- Sits between two neighbouring racks in a laboratory shelf and bears one edge of each. Datum: the bar's underside and middle; x along the shelf.
- Rails: two, 20 mm high, front and rear, with inner faces 128 mm apart. Their M4 screw holes are at x = −19, 0 and +19, 10 mm up.
- Racks: 94 × 127 mm, with a 1.5 mm chamfer round the foot. Their centres are 65.25 mm to either side, and their feet stand at 15 mm height, as on the shelf's end bars.
- A robot sets the racks down up to 1.2 mm off their place. Once down, they may have 0.8 mm of play along x.
- Load: half of two full racks, about 12 N.
- 750 a year.

The bar has to carry racks and centre them, so it is one milled 6061 piece with a step on each side. The lower part is 50 × 128 mm and 15 mm high. The raised middle is 130.5 − 94 − 0.8 = 35.7 mm wide, which gives the play asked for and leaves ledges of 7.15 mm.

The middle stands 7 mm above the ledges. With 0.4 mm play a side and the rack's 1.5 mm chamfer, a rack slides home from 1.9 mm off, more than the robot's 1.2. Its ends have a 10 mm radius. Front to rear the rails do the guiding, since they rise 5 mm above the ledges.

M4 threads 14 mm deep lie at x = ±19 in both ends, under the ledges, with 3 mm of metal above them. Three 9 mm holes run down the middle, two of them counterbored. Black anodising finishes it.

CAD program (OpenSCAD, mm):

```openscad
// Cross bar. Racks stand on its two ledges, with the raised middle between them.

$fn = 96;

clear_m8 = 9;
counterbore_m8 = 15;

rack_w = 94;
rack_play = 0.8;
bay = 130.5;

rail_h = 20;
rail_screws = 19;

bar_w = 50;
bar_d = 128;
bar_ledge = 15;
bar_r = 10;
bar_hole_pitch = 46;

top = rail_h + 2;
eps = 0.01;

module rounded(width, depth, radius) {
    offset(r = radius)
        square([width - 2 * radius, depth - 2 * radius], center = true);
}

// Goes down from z = 0, the face that it opens.
module drill(d, depth) {
    translate([0, 0, -depth])
        cylinder(d = d, h = depth + eps);
}

module counterbore(depth, sunk) {
    drill(clear_m8, depth);
    drill(counterbore_m8, sunk);
}

difference() {
    union() {
        translate([-bar_w / 2, -bar_d / 2, 0])
            cube([bar_w, bar_d, bar_ledge]);
        linear_extrude(top)
            rounded(bay - rack_w - rack_play, bar_d - 2, bar_r);
    }

    for (y = [-bar_hole_pitch, bar_hole_pitch])
        translate([0, y, top])
            counterbore(top + eps, 8.5);

    translate([0, 0, top])
        drill(clear_m8, top + eps);

    for (x = [-rail_screws, rail_screws], way = [-1, 1])
        translate([x, way * bar_d / 2, rail_h / 2])
            rotate([-90 * way, 0, 0])
                drill(4, 14);
}
```
